This is the control panel that closes the top of a tapered sheet-metal column. Heights are from the column's foot, widths from its centre line.

The cover round it is 2 mm thick. At 608 mm its outside is 97 mm from the centre line, flaring 5.8 degrees a side and 6.1 degrees at the rear, and its rear corners have an 18 mm outside radius. The panel's top slopes 18 degrees down to the rear, passing 608 mm at 60 mm behind the column's front and 112 mm before the cover's rear. A 35 mm square post rises through the front edge, with its rear face 8 mm behind the column's front there.

Four controls need 22.3 mm holes: a stop switch and a lamp on top, and a gauge and a key switch facing forward at ±62 mm, 589 mm up. The front sheets are 2 mm thick, lean 1.1 degrees forward, end at 567 mm and offer M5 clearance holes at ±50 mm, 556 mm up.

The stop switch may be pushed with 100 N. Rain and sun. 100 a year.

Two faces carry controls and the sides must shed rain inside the cover, so one sheet with three folds is enough. I use 2 mm 5052-H32, which bends without cracking and needs no paint.

The sloping top is about 172 mm long. Its front fold is an 82 mm apron for gauge and key switch. The apron reaches behind the front sheets and is screwed to them through two clinch nuts, in 6.4 mm holes.

A 43 mm gap lets the post through with 4 mm to spare each side, and splits the apron in two. Those halves are 74 mm wide at the fold and 70 mm at the gauge and key holes. They carry the push on the stop switch, 73 mm behind the fold: 100 × 73 / (2 × 74 × 2² / 6) = 74 MPa, about half of yield. The section through the gauge and key holes, 60 mm from the push, is weaker: 100 × 60 / (2 × (70 - 22.3) × 2² / 6) = 94 MPa, about 0.6 of the 160 MPa yield, so it still holds.

The side flanges are 24 mm deep and follow the cover's flare 0.5 mm inside it. The rear corners have a 16 mm radius to fit within the cover's 18.

The front corners must keep rain off the backs of the switches. An apron that ends 82 mm from the centre line all the way up, with side flanges that start 16 mm behind its fold, leaves a slot 8 to 13 mm wide beside the cover from 567 mm up, open at the top. So the apron widens above 569 mm, clear of the front sheets, and follows the cover's flare 1 mm inside it. The side flanges start 7 mm behind the fold, with their front ends cut parallel to the apron: the front bend takes up 5.6 mm, and a 1 mm cut frees their own bends from it.

That still leaves a slit at each corner, 7 × sin 71° - 2 = 4.6 mm wide and open to the side above the cover's edge. I fill it with silicone sealant, and also the 2 mm between the apron's steps and the front sheets once the panel is screwed on; that last bead must be cut before the panel comes off again. A lipped EPDM rubber edging closes the gap round the post, 4 mm at its sides and 5 mm behind it, from the front sheets up.

CAD program (FreeCAD, mm):

```python
"""Console."""

import math
import FreeCAD as App
import Part
from FreeCAD import Vector

SIDES = (-1, 1)  # left, right
Y = Vector(0, 1, 0)
TUBE = 35
CLINCH_HOLE = 6.4
PANEL_HOLE = 22.3
COVER_T = 2
COVER_R = 18
COVER_H = 608
COVER_HALF, COVER_DEEP = 35, 95  # at its foot
COVER_FLARE, COVER_RAKE, COVER_LEAN = 5.8, 6.1, 1.1  # sides, back and open edge, from upright
FRONT_Z1 = 567  # the front sheets' top edge
CONSOLE_KNEE, CONSOLE_SLOPE, CONSOLE_SIDE, CONSOLE_APRON = 48, 18, 24, 82
CONSOLE_SCREW_Y, CONSOLE_SCREW_Z, DIAL_Y, DIAL_Z = 50, 556, 62, 589
STOP_AT, LAMP_AT = (12, 0), (76, 55)  # on the console, from its knee


def tan(degrees):
    return math.tan(math.radians(degrees))


def flange(start, end, top, face, stub, leg, t):
    """A flange along the outside corner from start to end, with a stub of the sheet that it hangs on. top, face: the two outside normals."""
    lean = top.dot(face)
    back, down = (top * lean - face).normalize(), (face * lean - top).normalize()
    centre = start - (top + face) * (2 * t / (1 + lean))  # of the bend, with an inside radius of t
    middle = (top + face).normalize()
    inside, outside = [
        [
            start + back * stub + top * (r - 2 * t),
            centre + top * r,
            centre + middle * r,
            centre + face * r,
            start + down * leg + face * (r - 2 * t),
        ]
        for r in (t, 2 * t)
    ]
    outside.reverse()
    edges = []
    for line, following in ((inside, outside), (outside, inside)):
        edges += [
            Part.LineSegment(line[0], line[1]).toShape(),
            Part.Arc(line[1], line[2], line[3]).toShape(),
            Part.LineSegment(line[3], line[4]).toShape(),
            Part.LineSegment(line[4], following[0]).toShape(),
        ]
    return Part.Face(Part.Wire(edges)).extrude(end - start)


CONSOLE = App.Placement(Vector(CONSOLE_KNEE, 0, COVER_H), App.Rotation(Y, CONSOLE_SLOPE))  # its top face, from the cover's foot
FRONT_WAY = Vector(-1, 0, -tan(COVER_LEAN)).normalize()


def cover_half(z, inset=0):
    return COVER_HALF + z * tan(COVER_FLARE) - inset * math.hypot(1, tan(COVER_FLARE))


def cover_front(z):
    return -z * tan(COVER_LEAN)


def cover_rear(z):
    return COVER_DEEP + z * tan(COVER_RAKE)


def side_way(side):
    return Vector(0, side, -tan(COVER_FLARE)).normalize()


def on_front(y, z):
    """A place on the column's front, facing forward."""
    return App.Placement(Vector(cover_front(z), y, z), App.Rotation(Y, FRONT_WAY.cross(Y), FRONT_WAY, "ZXY"))


def on_console(u, y):
    """A place on the console's top face, facing up from it."""
    return CONSOLE * App.Placement(Vector(u, y, 0), App.Rotation())


def half(u):
    return cover_half(on_console(u, 0).Base.z, COVER_T + 0.5)


def block(place, length, width, height, corner):
    """A box with its low corner at corner, seen from place."""
    return Part.makeBox(length, width, height, corner).transformed(place.toMatrix())


def drill(place, diameter):
    depth = 5 * COVER_T
    return Part.makeCylinder(diameter / 2, depth, Vector(0, 0, -depth / 2)).transformed(place.toMatrix())


slope = CONSOLE.Rotation.multVec(Vector(1, 0, 0))
top = CONSOLE.Rotation.multVec(Vector(0, 0, 1))
front = (on_front(0, 0).Base - FRONT_WAY * COVER_T - CONSOLE.Base).dot(FRONT_WAY) / slope.dot(FRONT_WAY)
rear = (cover_rear(COVER_H) - COVER_T - 1 - CONSOLE_KNEE) / (slope.x - slope.z * tan(COVER_RAKE))
relief, tail = 4 * COVER_T, rear - COVER_R - 2 * COVER_T
apron = half(front) - relief - 3 * COVER_T
edge = [(front + relief, apron), (tail, half(tail) - relief), (tail, half(tail) - 0.5), (rear, half(rear) - 0.5)]
bend, slit = 3 * COVER_T, 1  # room for the front bend, and the cut that frees the side flanges' bends from it
wing = [(apron, 0), (apron, FRONT_Z1 + 2)] + [(cover_half(z, COVER_T + 1), z) for z in (FRONT_Z1 + 2, COVER_H + 40)]  # above the front sheets the apron widens to the cover
flank = App.Placement(on_console(front + bend + slit, 0).Base, App.Rotation(Vector(0, 0, 1), FRONT_WAY * -1))  # the side flanges' front ends; sealant fills the slits between them and the apron

# front flange
start, end = [on_console(front, s * half(front)).Base for s in SIDES]
front_flange = flange(start, end, top, FRONT_WAY, relief + 1, CONSOLE_APRON, COVER_T)
points = [Vector(-2 * CONSOLE_APRON, y, z) for y, z in wing + [(-y, z) for y, z in wing[::-1]]]
outline = Part.Face(Part.makePolygon(points + points[:1]))
front_flange = front_flange.common(outline.extrude(Vector(4 * CONSOLE_APRON, 0, 0)))
for s in SIDES:  # the side flanges bend down here
    corner = Vector(0, -bend, -1.5 * COVER_T)
    place = on_console(front + bend, s * half(front))
    front_flange = front_flange.cut(block(place, relief, 2 * bend, 3 * COVER_T, corner))

# top sheet
points = [Vector(u, y, 0) for u, y in [(u, -y) for u, y in edge] + edge[::-1]]
sheet = Part.Face(Part.makePolygon(points + points[:1])).extrude(Vector(0, 0, -COVER_T))
corners = [e for e in sheet.Edges if e.CenterOfMass.x > rear - 0.01 and abs(e.CenterOfMass.y) > 1]
sheet = sheet.makeFillet(COVER_R - COVER_T, corners).transformed(CONSOLE.toMatrix())

# side flanges
flanges = [front_flange]
behind = block(flank, 600, 600, 600, Vector(-300, -300, 0))
for s in SIDES:
    start, end = [on_console(u, s * half(u)).Base for u in (front, tail - 2 * COVER_T)]
    side_flange = flange(start, end, top, side_way(s), 2 * relief, CONSOLE_SIDE, COVER_T)
    flanges.append(side_flange.common(behind))
console = sheet.fuse(flanges).removeSplitter()

# the post passes here, through a lipped rubber edging
gap = TUBE + 8
console = console.cut(
    block(
        on_console(front + relief + 2 * COVER_T, 0),
        CONSOLE_APRON, gap, 2 * COVER_T + 2,
        Vector(-CONSOLE_APRON, -gap / 2, -COVER_T - 1),
    )
)
console = console.cut(
    block(
        on_front(0, COVER_H),
        gap, 3 * CONSOLE_APRON, 5 * COVER_T,
        Vector(-gap / 2, -1.5 * CONSOLE_APRON, -2.5 * COVER_T),
    )
)
for place in [on_console(*spot) for spot in (STOP_AT, LAMP_AT)] + [on_front(s * DIAL_Y, DIAL_Z) for s in SIDES]:
    console = console.cut(drill(place, PANEL_HOLE))
for s in SIDES:
    console = console.cut(drill(on_front(s * CONSOLE_SCREW_Y, CONSOLE_SCREW_Z), CLINCH_HOLE))

result = console.removeSplitter()
Part.show(result)
```
